This plate carries an upright column beside a machine's base and ties it to a linear feed of 355 mm. Datum is the left rail's centreline, the middle of its front block and the blocks' top faces. The second rail is 132 mm to the right and the rear blocks 122 mm behind; blocks are 44 x 77.5 mm with M5 holes at 32 x 36. A ball screw runs midway between the rails, 31 mm up; its nut's foot is 20 mm below the axis, centred 61 mm back, with M5 screws at 40 x 24.

The column's 100 x 60 mm spine is welded on, centred 175 mm left and 94 mm back; its covers reach from 88 to 242 mm left, and from 51 mm in front to 179 mm behind. In the forward position, the screw's 60 mm wide supports face the plate 27 mm in front and 500 mm behind, and 10 mm buffers must meet them. The plate passes a wall slot from 3 mm below to 37 mm above datum. Six 4.2 mm sheet screws hold the covers from below, 98 and 232 mm left, at 30 mm in front and 65 and 160 mm behind; an M4 screw holds their front strip, 178 mm left and 38 mm in front. A cable clamp on top takes two M4 screws, 22 mm left, 53 and 65 mm behind. Column and arm weigh 46 kg; a jam pushes 200 N fore and aft, 1.2 m up. 200 a year.

The nut's foot lies 11 mm above the blocks, so the plate is 11 mm thick there. I cut it by laser from 12 mm stainless 304, weld the column on, and then mill the blocks' seat 1 mm deep. That removes the welding distortion from the seat and leaves a shoulder that the left blocks are pushed against. The nut stands on the unmilled top face, and rolled plate can be some tenths of a millimetre off 12 mm, so the cut is set by the 11 mm left under the nut, not by its depth.

The column end is 154 x 230 mm, to match the covers. The part over the rails is 200 mm from front to back. The column's weight bends it with 451 N x 175 mm = 79 N m, about 20 MPa through the screw holes. The jam twists it with 240 N m, about 30 MPa in shear. Twist is its weaker direction, so I keep full width up to the blocks.

Notches 76 mm wide at front and rear let the plate pass around the screw's supports. Their floors are 152 mm apart, which with two 10 mm buffers gives exactly 355 mm of travel. Each floor has a blind M6 hole for its buffer. Inner corners have 6 mm radii.

The part in build123d (millimetres):

```python
"""Sledge. The notches clear the ball screw's supports. The blocks' seat is milled after welding.
The brief's datum lies at x = -280, y = -35, z = 83; x points right, y back and z up."""

from build123d import *

RIGHT = (1, 0, 0)
FRONT = (0, -1, 0)
BACK = (0, 1, 0)
UP = (0, 0, 1)
SIDES = (-1, 1)
CLEAR = {3: 3.4, 4: 4.5, 5: 5.5, 6: 6.6, 8: 9, 10: 11}
TAPPER_CLEAR = 4.6
FEED = 355
FEED_SEAT_Z = 53
FEED_X = -214
FEED_RAILS_X = (FEED_X - 66, FEED_X + 66)
FEED_BLOCKS_Y, FEED_NUT_Y = (-35, 87), 26
SUPPORT = 60
FREE_Y = (-82, -62)
FIXED_Y = (465, 490)
BUMPER = 10
SLEDGE_X = FEED_RAILS_X[1] + 26
SLEDGE_Y = (-74, 126)
SLEDGE_Z = (82, 94)
SLEDGE_SEAT_Z = FEED_SEAT_Z + 30
LOOP_X = -322
LOOP_CLAMPS_Y = (244, 24)
LOOP_SCREWS = [(20, s * 6) for s in SIDES]
COLUMN_X = (-522, -368)
COLUMN_Y = (-86, 144)
BELT_X = -455
CAP_SCREWS = [(x, y) for x in (COLUMN_X[0] + 10, COLUMN_X[1] - 10) for y in (-65, 30, 125)]
STRIP_SCREW = (BELT_X - 3, -73)
SPINE_Y = (29, 89)


def facing(at, way, across=None):
    """A place whose z points along way."""
    way = Vector(way).normalized()
    across = Vector(across or (BACK if abs(way.X) > 0.99 else RIGHT))
    return Plane(at, across - way * across.dot(way), way).location


def mid(span):
    return (span[0] + span[1]) / 2


def size(span):
    return abs(span[1] - span[0])


def about(centre, width):
    return centre - width / 2, centre + width / 2


def block(x, y, z, mode=Mode.ADD):
    with Locations((mid(x), mid(y), mid(z))):
        Box(size(x), size(y), size(z), mode=mode)


def pegs(d, points, way, length, mode=Mode.ADD):
    with Locations(*[facing(p, way) for p in points]):
        Cylinder(d / 2, length, align=(Align.CENTER, Align.CENTER, Align.MIN), mode=mode)


def holes(d, points, way, depth):
    pegs(d, points, way, depth, Mode.SUBTRACT)


def blind(d, points, way, depth, thread=None):
    """Drilled holes that end in the drill's point; with a thread, its tapping size goes 3 pitches deeper."""
    core = d - thread if thread else d
    deep = depth + 3 * thread if thread else depth
    holes(d, points, way, depth)
    holes(core, points, way, deep)
    with Locations(*[facing(Vector(p) + Vector(way) * deep, way) for p in points]):
        Cone(core / 2, 0, 0.3 * core, align=(Align.CENTER, Align.CENTER, Align.MIN), mode=Mode.SUBTRACT)


def outline(corners):
    """A flat face through corners (x, y, z); a fourth number rounds that corner."""
    face = Face(Wire.make_polygon([c[:3] for c in corners]))
    for c in corners:
        if len(c) > 3:
            face = face.fillet_2d(c[3], [face.vertices().sort_by_distance(c[:3])[0]])
    return face


def at_z(z, corners):
    return [(c[0], c[1], z, *c[2:]) for c in corners]


def prism(corners, way, depth, mode=Mode.ADD):
    extrude(outline(corners), depth, dir=way, mode=mode)


FEED_BLOCK_HOLES = [(x + sx * 16, y + sy * 18) for x in FEED_RAILS_X for y in FEED_BLOCKS_Y for sx in SIDES for sy in SIDES]  # HGH20
NUT_HOLES = [(FEED_X + sx * 20, FEED_NUT_Y + sy * 12) for sx in SIDES for sy in SIDES]  # DSG16H
SLEDGE_SHOULDER = FEED_RAILS_X[0] - 22
SLEDGE_MID = (SLEDGE_SEAT_Z + SLEDGE_Z[1]) / 2
SLEDGE_NOTCHES = (FREE_Y[1] + BUMPER, FIXED_Y[0] - BUMPER - FEED)
seat = True

(left, right), (front, back), (near, far), notch, (low, top) = COLUMN_X, COLUMN_Y, SLEDGE_Y, about(FEED_X, SUPPORT + 16), SLEDGE_Z
ahead = [(notch[0], near, 3), (notch[0], SLEDGE_NOTCHES[0], 6), (notch[1], SLEDGE_NOTCHES[0], 6), (notch[1], near, 3)]
behind = [(notch[1], far, 3), (notch[1], SLEDGE_NOTCHES[1], 6), (notch[0], SLEDGE_NOTCHES[1], 6), (notch[0], far, 3)]
corners = [(left, front, 3), (right, front, 3), (right, near, 6), *ahead, (SLEDGE_X, near, 3), (SLEDGE_X, far, 3), *behind, (right, far, 6), (right, back, 3), (left, back, 3)]
with BuildPart() as p:
    prism(at_z(low, corners), UP, top - low)
    holes(20, [(BELT_X, mid(SPINE_Y), low)], UP, top - low)
    if seat:
        block((SLEDGE_SHOULDER, SLEDGE_X), SLEDGE_Y, (low, SLEDGE_SEAT_Z), Mode.SUBTRACT)
        holes(CLEAR[5], at_z(low, FEED_BLOCK_HOLES), UP, top - low)
        holes(5, at_z(low, NUT_HOLES), UP, top - low)
        holes(TAPPER_CLEAR, at_z(low, CAP_SCREWS + [STRIP_SCREW]), UP, top - low)
        holes(4, [(LOOP_X + x, LOOP_CLAMPS_Y[1] + y, low) for x, y in LOOP_SCREWS], UP, top - low)
        for y, way in zip(SLEDGE_NOTCHES, (BACK, FRONT)):
            blind(6, [(FEED_X, y, SLEDGE_MID)], way, 12, 1)

result = p.part
```
